A pellet stove draws its combustion air through a box under the firebox, which also houses the ash pan, and the rear end of that box must be closed around the air pipe. The box is 380 mm wide outside and 108 mm high, from its floor up to the underside of the firebox base; the pipe is 76.2 mm in outside diameter, centred across the box and 52 mm above the underside of its floor. The joint must be tight under slight suction and stand warm ash dust, and 2,000 are needed a year.

This is a plain closing plate, so the question is how it meets the box. Set inside the box it would need a close fit on three sides. I lay it over the end instead: 388 mm wide and 112 mm high, it stands 4 mm past both sides and the floor, which leaves a ledge for a fillet weld and takes up scatter in the folded box. Its top edge butts against the base.

The pipe's hole is 76.6 mm, 0.4 mm over the pipe, so the tube slides in and the gap is still easy to weld shut. Nearly 18 mm of plate remains above and below it.

It is laser-cut from 3.04 mm S235, thick enough to weld without burning through, and painted with the firebox. It has no bends or threads.

CAD program (CadQuery, mm):

```python
"""Ash back. Heights are from the ground under the stove; the underside of the box's floor is at 95, and its rear end at y = 85."""

import cadquery as cq

G11 = 3.04
WELD_GAP = 0.4
BASE_Z = 203
BOX_BACK = 85
ASH_X = 190
ASH_Z = 95
VENT = 76.2
INLET_Z = 147


def pane(half, span):
    """A centred rectangle between two heights."""
    width, height = 2 * half, span[1] - span[0]
    return cq.Workplane("XZ", origin=(0, BOX_BACK, 0)).center(0, sum(span) / 2).rect(width, height)


back = pane(ASH_X + 4, (ASH_Z - 4, BASE_Z)).extrude(-G11)
inlet = (
    cq.Workplane("XZ", origin=(0, BOX_BACK, 0))
    .center(0, INLET_Z)
    .circle((VENT + WELD_GAP) / 2)
    .extrude(-G11)
)

result = back.cut(inlet)
```
